A cutting gantry drives itself along each rail by a pinion, and this part is the toothed track it climbs on. Four pieces lie end to end on each of two rails, their middles 785.4 mm apart; 2,400 are needed a year. Each lies on a flat aluminium bed with its back against a 7 mm high shoulder. The bed has M4 threads 6.5 mm from the shoulder, at 106 and 318 mm either side of the piece's middle. The pinion has module 1, 20 teeth and a 20 degree pressure angle. Its axis stands 24 mm from the shoulder, and its teeth span 1.5 to 14 mm above the bed. It pushes along the track with up to 540 N and presses against it with 180 N. A plate passes 20 mm above the bed. A toothed block sets the pitch across each joint during fitting. Metal dust is constant.

The pinion's pitch radius is 10 mm, so the pitch line must lie 14 mm from the shoulder. With module 1 teeth the tips come to 15 mm, and 15 x 15 bright C45 bar fits without machining its other faces. At 540 N on 12.5 mm of face the tooth root sees 540 / (12.5 x 0.48) = 90 MPa, so the teeth stay unhardened.

A piece has 250 teeth. I saw it 0.3 mm short at each end, in the middle of a tooth gap. The joint then has 0.6 mm of air, so that the toothed block can set the pitch instead of the sawn faces.

Four M4 x 20 cap screws hold it, and reach 9.4 mm below the bar. At 2 kN each and a friction of 0.15 they resist 1,200 N. Their 4 mm heads lie in counterbores, 8 mm wide and 4.4 mm deep, leaving the full 5 mm under the passing plate, and 2.25 mm of steel remains between counterbore and tooth root. Countersunk screws would defeat the toothed block: a countersunk head centres the piece on its thread, so an error of 0.2 mm between thread and countersink would go straight into the pitch at the joint. Under flat heads the 4.5 mm holes leave 0.25 mm of play each way, which takes up that error. The bar is blackened against rust.

The part in build123d (millimetres):

```python
"""Rail rack."""

import math
from build123d import *

MODULE = 1
PRESSURE = 20
RACK = 15
TOOTH_PITCH = math.pi * MODULE
RAIL_TEETH = 250
RACK_SCREW_X, RACK_SCREW_PITCH = 6.5, 212
RACK_END_PLAY = 0.3                              # off each end of a length, so that the block sets the joint, and the sawn faces don't
CLEAR = {3: 3.4, 4: 4.5, 5: 5.5, 6: 6.6, 8: 9, 10: 11}
HEAD_BORE = (8, 4.4)                             # for M4 cap screws: flat seats, so that the holes keep their play and the block sets the pitch
Z = Vector(0, 0, 1)
FOOTED = (Align.CENTER, Align.CENTER, Align.MIN)


def facing(points, along):
    return Locations(*(Plane(Vector(*p), z_dir=along) for p in points))


def boss(points, along, d, length, mode=Mode.ADD):
    with facing(points, along):
        Cylinder(d / 2, length, align=FOOTED, mode=mode)


def bore(points, along, d, depth, lead=0.0):
    boss(points, along, d, depth, Mode.SUBTRACT)
    if lead:
        with facing(points, along):
            Cone(d / 2 + lead, d / 2 - lead, 2 * lead, align=FOOTED, mode=Mode.SUBTRACT)


def outline(plane, points, radii=0.0):
    """A closed outline; radii is one radius for all corners, or one for each."""
    radii = radii if isinstance(radii, list) else [radii] * len(points)
    with BuildSketch(plane) as sketch:
        Polygon(*points, align=None)
        for radius in sorted(set(radii) - {0}):
            vertices = sketch.vertices()
            fillet([min(vertices, key=lambda v: math.dist((v.X, v.Y), p)) for p, r in zip(points, radii) if r == radius], radius)
    return sketch.sketch


def prism(plane, points, start, end, radii=0.0, mode=Mode.ADD):
    """An outline on Plane.YZ, XZ or XY, extruded from start to end along x, y or z."""
    along = Vector(*map(abs, plane.z_dir))
    extrude(outline(Plane(along * start, plane.x_dir, plane.z_dir), points, radii), end - start, along, mode=mode)


def rack_holes(teeth):
    count = round(teeth * TOOTH_PITCH / RACK_SCREW_PITCH)
    return [(k - (count - 1) / 2) * RACK_SCREW_PITCH for k in range(count)]


count = RAIL_TEETH
play = RACK_END_PLAY

lean, root, end = math.tan(math.radians(PRESSURE)), RACK - 2.25 * MODULE, count * TOOTH_PITCH / 2
tip_half, root_half = TOOTH_PITCH / 4 - MODULE * lean, TOOTH_PITCH / 4 + 1.25 * MODULE * lean
teeth = [(x, (k + 0.5) * TOOTH_PITCH - end + y) for k in range(count) for x, y in ((root, -root_half), (RACK, -tip_half), (RACK, tip_half), (root, root_half))]
holes = [(RACK_SCREW_X, y, RACK) for y in rack_holes(count)]
with BuildPart() as part:
    prism(Plane.XY, [(0, play - end), (root, play - end), *teeth, (root, end - play), (0, end - play)], 0, RACK)
    bore(holes, -Z, CLEAR[4], RACK)
    bore(holes, -Z, *HEAD_BORE)

result = part.part
```
